Where the turret of an outdoor robot meets the deck, a foam seal needs a flat bed, but at the back the turret overhangs the deck's rounded end. Take as datum the line across the deck where it starts to curve down, with a radius of 26 mm. The seal, 6 mm wide, runs parallel to that line from 4 to 10 mm beyond it, level with the flat deck. The turret's rear wall stops 0.8 mm above this level; carried down to it, the wall's outside would lie 14.8 mm beyond the line and be 284 mm wide. The missing bed must be filled, stay watertight in rain and sun, and follow the painted plastic deck as it expands. It bears only the squeeze of the foam. The robot needs one, which makes 120 a year.

The gap is a long wedge with one curved face, the same all along, so I extrude it and cut it to 284 mm. A year's need is only 34 m of profile.

EPDM stands sun and rain and stretches with the plastic under it; a rigid strip would work its bond loose.

The top is flat and level with the deck. The underside follows the 26 mm radius, so the strip beds fully in its glue. It is 11 mm wide. The inner edge starts 3.8 mm beyond the datum line, just ahead of the seal, where the deck has dropped 0.3 mm; starting further in would only thin the edge to nothing. The outer edge is upright, 4.6 mm high, and ends flush with the line of the turret's rear wall, so the overhang looks closed but for the 0.8 mm gap under the wall. Some rain can stand in that gap, on the 4.8 mm of the strip's top outside the seal.

The part in build123d (millimetres):

```python
"""Turret heel, drawn in its place on the robot: x runs rearward, z up. The brief's datum line lies at x = 272.2, z = 356."""

import functools
import math
from build123d import *

BOTH = (-1, 1)


def sin(a):
    return math.sin(math.radians(a))


def cos(a):
    return math.cos(math.radians(a))


def tan(a):
    return math.tan(math.radians(a))


DRAFT = 1
EDGE_R = 6
SEAM_Z = 282
UPPER_L, UPPER_W, DECK_Z, UPPER_NOSE_R, UPPER_BEVEL = 299, 189, 356, 26, 16
WELL, UPSTAND_W, UPSTAND_H, UPSTAND_DRAFT = (-100, 260, -107, 107), 9, 10, 15  # opening under the turret, in a formed rim that keeps water out
STEP_Z = 396
ROOF_Z = 468
TURRET_W = 142
TURRET_R = 15
TURRET = [(-143, DECK_Z), (-106, STEP_Z, 8), (74, STEP_Z, TURRET_R), (101, ROOF_Z, TURRET_R), (247, ROOF_Z, TURRET_R), (287, DECK_Z)]
HEEL_L = 11
HANDLE_LEAN = 45 - DRAFT / 2  # slope of the deck's bevelled sides, from the level


def outline(points, plane=Plane.XY):
    """A closed sketch through (u, v) corners; a third number rounds that corner."""
    path = []
    for k, p in enumerate(points):
        here = Vector(*p[:2])
        if len(p) < 3 or p[2] <= 0:
            path.append([here])
            continue
        a, b = ((Vector(*points[(k + s) % len(points)][:2]) - here).normalized() for s in BOTH)
        half = a.get_angle(b) / 2
        path.append([here + a * (p[2] / tan(half)), here + (a + b).normalized() * (p[2] / sin(half) - p[2]), here + b * (p[2] / tan(half))])
    edges = []
    for before, corner in zip(path[-1:] + path, path):
        if (corner[0] - before[-1]).length > 1e-6:
            edges.append(Edge.make_line(before[-1], corner[0]))
        if len(corner) == 3:
            edges.append(Edge.make_three_point_arc(*corner))
    face = Face(Wire(edges))
    return plane * (face if face.normal_at().Z > 0 else -face)


def oblong(x0, x1, y0, y1, radius=0, plane=Plane.XY):
    return outline([(x0, y0, radius), (x1, y0, radius), (x1, y1, radius), (x0, y1, radius)], plane)


def grown(box, by):
    return [v + s * by for v, s in zip(box, 2 * BOTH)]


@functools.cache
def shell_form(length, width, z0, z1, nose, bevel, inset=0):
    """A drafted block with rounded ends and bevelled sides, reaching past its hem; with an inset, the room inside it."""
    past = 5 + inset
    grow = past * tan(DRAFT) - inset
    with BuildPart() as form:
        extrude(oblong(-length - grow, length + grow, -width - grow, width + grow, plane=Plane.XY.offset(z0 - past)), z1 - inset - z0 + past, taper=DRAFT)
        fillet(form.edges().filter_by(Axis.Y).group_by(Axis.Z)[-1], nose - inset)
        sides = form.faces().sort_by(Axis.Y)
        chamfer([e for f in (sides[0], sides[-1]) for e in f.edges() if e.center().Z > z0], bevel - inset * (1 / cos(HANDLE_LEAN) - 1) / sin(HANDLE_LEAN))
        fillet([e for e in form.edges() if e.center().Z > z0 and abs((e @ 0).Y - (e @ 1).Y) < bevel / 3], EDGE_R - inset)
    return form.part


@functools.cache
def upper_form(inset=0):
    rim = UPSTAND_W - inset * tan(45 - UPSTAND_DRAFT / 2)
    with BuildPart() as form:
        add(shell_form(UPPER_L, UPPER_W, SEAM_Z, DECK_Z, UPPER_NOSE_R, UPPER_BEVEL, inset))
        extrude(oblong(*grown(WELL, rim), 10 + rim, Plane.XY.offset(DECK_Z - inset)), UPSTAND_H, taper=UPSTAND_DRAFT)
        deck = form.faces().filter_by(Plane.XY).sort_by(Axis.Z)[-2]
        fillet(deck.inner_wires()[0].edges(), 4.5 + inset)
        fillet(form.edges().group_by(Axis.Z)[-1], 5 - inset)
    return form.part


with BuildPart() as heel:
    extrude(oblong(TURRET[-1][0] - HEEL_L, TURRET[-1][0], DECK_Z - HEEL_L, DECK_Z, plane=Plane.XZ), TURRET_W, both=True)
    add(upper_form(), mode=Mode.SUBTRACT)

result = heel.part
```
